- When an emergency stop is struck, this part forces its closed contact open. Heights are from the top of the switch's cover, on the stop's axis.
- Above: a striker's ring-shaped foot, 10.3 mm outside with a bore up to 8.3 mm, at +6.5 mm. It comes down 6 mm, driven by a spring with up to 10 N. If the contact has welded, the hand pushes the striker on directly, with up to 250 N, but only as far as 3.2 mm of its travel. A 5.5 mm screw head can stand 2.4 mm out of the ring.
- Guides: a 10.3 x 4.7 mm slot in the 2 mm cover; below it a well, 14.5 x 4.9 mm where the foot ends its stroke.
- Contact bridge, crossing the 4.7 mm way: 1 mm thick, 5.4 mm wide, 4.1 mm over its middle 4.8 mm. Its top is at −5 mm. It must stay put for the first 2.5 mm of travel.
- Bridge spring: beneath the bridge, 8 mm long, 4 mm outside, 3.3 mm inside.
- Return spring: top at −16.2 mm, 3.5 mm inside, 3.8 N at most.
- 250 V, beside the arc; −15 to +60 °C. Yearly need: 20,000.

The striker's push must reach the bridge through solid material, not through a spring. The pusher is therefore one plate, 4.4 mm thick, with a window round the bridge. The window's top edge lies at −2.5 mm, 2.5 mm above the bridge. After that much travel it bears on the bridge and drives it down. If the contact has welded, the hand can force the bridge down by 3.2 − 2.5 = 0.7 mm; once the weld breaks, the striker's spring does the rest. Whether 0.7 mm breaks the weld, and doesn't just bend the bridge, must still be tested on welded contacts.

The window is 4.4 mm wide, for the bridge's waist. Its floor is at −14 mm, where the bridge's spring stands. A wider opening, 5.7 x 2.6 mm, lets the bridge in. It starts at −6.2 mm, just under the bridge's lowest working position, so the bridge cannot slip out in use.

The 10 mm neck passes the cover, and the 14 mm body below it stops against the cover's underside. A notch in the top, 6.4 mm wide and 2.8 mm deep, clears the screw head and leaves two legs for the striker's ring. The ring covers at least 0.85 x 4.4 mm of each leg, so the hand's 250 N presses on them with about 33 MPa, which glass-filled PBT bears even at 60 °C.

Flame-retardant PBT insulates the striker from the live bridge. Pips centre both springs, and a 0.6 mm chamfer leads the foot into the well.

The model, in build123d:

```python
"""Stop pusher."""

from contextlib import contextmanager
from math import copysign
from build123d import *

DRAFT = 0.6
PLAY = 0.15
PANEL = 52.5
SHANK_END = -10.5
PLUNGER_HEAD = 3.2
GUIDE_FLOOR = -9
HEAD_ROOF = 29
LOST = 2.8
NC_OPENS = 2.5
CATCH_POCKET = 7.5
CATCH_WALL = 12.25
STRIKER_FOOT = -6.5
STRIKER_FLOOR = -1.1
SHAFT_END = 9.4
WASHER_Z = 13.6
WASHER_T = 0.5
BLOCK_Z = PANEL + SHANK_END - 0.5  # top of the push-buttons' switches, 0.5 mm below the buttons' shanks
PUSHER_T = 4.4
LOADING = 5
LEAD_IN = 0.6
STRIP = 1.6
BRIDGE_T = 1
TIP_H = 0.7
BRIDGE_W = 5.4
WAIST = 4.1
PIP_D = 2.4
NC_Z = BLOCK_Z - 2  # top of this switch's cover, 0.5 mm clear of the striker's foot at full stroke
NC_TOP = PANEL + STRIKER_FOOT - NC_Z
NC_DECK = -2
NC_PUSHER_L = 14
NC_NECK = 10
NC_FOOT = -16.2
NC_NOTCH = 6.4
NC_SEAT = NC_DECK - STRIP - 2 * TIP_H
SPRINGS = {
    "Button spring": (0.7, 15.3, 3, 18, PLUNGER_HEAD - GUIDE_FLOOR),
    "Return spring": (0.4, 4.3, 13, 21, 14),
    "Contact spring": (0.35, 4, 7, 11.5, 8),
    "Step spring": (0.45, 4, 7, 11.5, 8.5),
    "Stop spring": (0.8, 11, 4, 23.5, HEAD_ROOF - WASHER_Z - WASHER_T),
    "Trigger spring": (0.6, 6.3, 7, 19, SHAFT_END - STRIKER_FLOOR),
    "Catch spring": (0.5, 4.2, 3, 5.4, CATCH_WALL - CATCH_POCKET),
}
FITTED = {name: sizes[-1] for name, sizes in SPRINGS.items()}
CUT = Mode.SUBTRACT


@contextmanager
def drafted(z0, z1, mode=Mode.ADD, angle=DRAFT, plane=Plane.XY):
    """A sketch at height z0, extruded to z1 and narrowing on the way by the draft angle."""
    base = plane.offset(z0)
    with BuildSketch(base) as sketch:
        yield sketch
    solids = [Solid.extrude(face, base.z_dir * (z1 - z0)) for face in sketch.sketch.faces()]
    if angle:
        solids = [s.draft(s.faces().filter_by(base, reverse=True), base, angle if z1 > z0 else -angle) for s in solids]
    add(solids, mode=mode)


def outline(*points):
    Polygon(*points, align=None)


def circles(d, *places):
    with Locations(*places):
        Circle(d / 2)


def rectangles(w, h, *places, mode=Mode.ADD):
    with Locations(*places):
        Rectangle(w, h, mode=mode)


def pusher(profile, windows, foot, soles=1):
    """A plate whose windows are narrow where a bridge's waist runs and wide where it goes in, with pips for the springs."""
    with BuildPart() as p:
        with drafted(0, PUSHER_T / 2, plane=Plane.XZ):
            outline(*profile)
            for x, seat, height in windows:
                rectangles(WAIST + 2 * PLAY, abs(height), (x, seat + height / 2), mode=CUT)
                rectangles(BRIDGE_W + 2 * PLAY, 2.6, (x, seat + copysign(LOADING, height)), mode=CUT)
        cheek = p.faces().sort_by(Axis.Y)[0]
        chamfer(cheek.edges().filter_by(Axis.X).sort_by(Axis.Z)[:soles], LEAD_IN)  # leads it into the well
        mirror(about=Plane.XZ)
        for x, z, way in [(x, seat + height, -height) for x, seat, height in windows] + [(0, foot, -1)]:
            with drafted(z - copysign(0.2, way), z + copysign(0.8, way), angle=0):
                circles(PIP_D, (x, 0))
    return p.part


half = [(NC_PUSHER_L / 2, NC_FOOT), (NC_PUSHER_L / 2, NC_DECK), (NC_NECK / 2, NC_DECK), (NC_NECK / 2, NC_TOP),
        (NC_NOTCH / 2, NC_TOP), (NC_NOTCH / 2, NC_TOP - LOST)]  # the notch clears the head's screw

result = pusher(half + [(-x, z) for x, z in half[::-1]], [(0, NC_SEAT + NC_OPENS, -NC_OPENS - BRIDGE_T - FITTED["Contact spring"])], NC_FOOT)
```
